- Holds the mirror through which a level camera reads codes on the undersides of tubes.
- Datum: the point where the camera's axis meets the vertical line under the rack's middle. It lies 49 mm above a flat base plate.
- Mirror: 130 wide, 105 long, 3 thick, 102 g, its face through the datum at 45°.
- Camera: its lens begins 127 mm away along +x.
- The base plate is solid from x = 33 to 83; nearer the datum it has a window.
- Tube bottoms lie about 70 mm above the datum.
- Room: a lamp board 68 mm to one side of the axis, and glass 44 mm above the datum.
- Indoors and still, but the machine travels by van.
- 150 needed a year.

Only the angle matters here: 1° of error turns the view by 2°, or 70 x 0.035 = 2.4 mm at the tubes. One bend sets that angle, so I use a single strip of 2 mm aluminium, cut by laser and folded once by 45° on the brake. At 150 a year this needs no tool of its own.

The leg is 116 long and as wide as the mirror, 130, so the glass is backed over its whole face and can be glued. It starts 9.5 mm from the corner, clear of the bend with its 2 mm inside radius.

The foot points toward the camera and is 30 long, from x = 42 to 72, where the plate is solid. Two M4 screws, 90 apart, hold it and keep it from twisting. The bracket is black anodised.

The part in CadQuery (millimetres):

```python
"""Mirror bracket. Its origin is the bend's outer corner, taken as sharp, on the base plate: 42 along +x from the datum and 49 below it."""

import math
import cadquery as cq

CLEARANCE = {2: 2.4, 2.5: 2.9, 3: 3.4, 4: 4.5, 5: 5.5, 6: 6.6, 8: 9}


def about(middle, span):
    return middle - span / 2, middle + span / 2


def polar(r, angle):
    return r * math.cos(math.radians(angle)), r * math.sin(math.radians(angle))


def tan(angle):
    return math.tan(math.radians(angle))


SHEET_T, SHEET_R = 2, 2
MIRROR_SIZE, MIRROR_ANGLE, MIRROR_FOOT, MIRROR_LEG = (105, 130, 3), 45, 30, 116
MIRROR_SCREW_D = 4
MIRROR_SEATS = [(20, y) for y in about(0, 90)]


def bent_strip(foot, leg, angle, t, r, width):
    """A bracket: the foot runs along +x from the corner's outside, and the leg rises from it by the bend's angle."""
    tip, inward = polar(leg, 180 - angle), polar(t, 90 - angle)
    inside = (t * tan(angle / 2), t)
    return (
        cq.Workplane("XZ")
        .polyline([(foot, 0), (foot, t), inside, (tip[0] + inward[0], tip[1] + inward[1]), tip, (0, 0)])
        .close()
        .extrude(width / 2, both=True)
        .edges(cq.selectors.NearestToPointSelector((inside[0], 0, inside[1])))
        .fillet(r)
        .edges(cq.selectors.NearestToPointSelector((0, 0, 0)))
        .fillet(r + t)
    )


bracket = (
    bent_strip(MIRROR_FOOT, MIRROR_LEG, MIRROR_ANGLE, SHEET_T, SHEET_R, MIRROR_SIZE[1])
    .copyWorkplane(cq.Workplane("XY", origin=(0, 0, SHEET_T)))
    .pushPoints(MIRROR_SEATS)
    .hole(CLEARANCE[MIRROR_SCREW_D], SHEET_T)
)

result = bracket
```
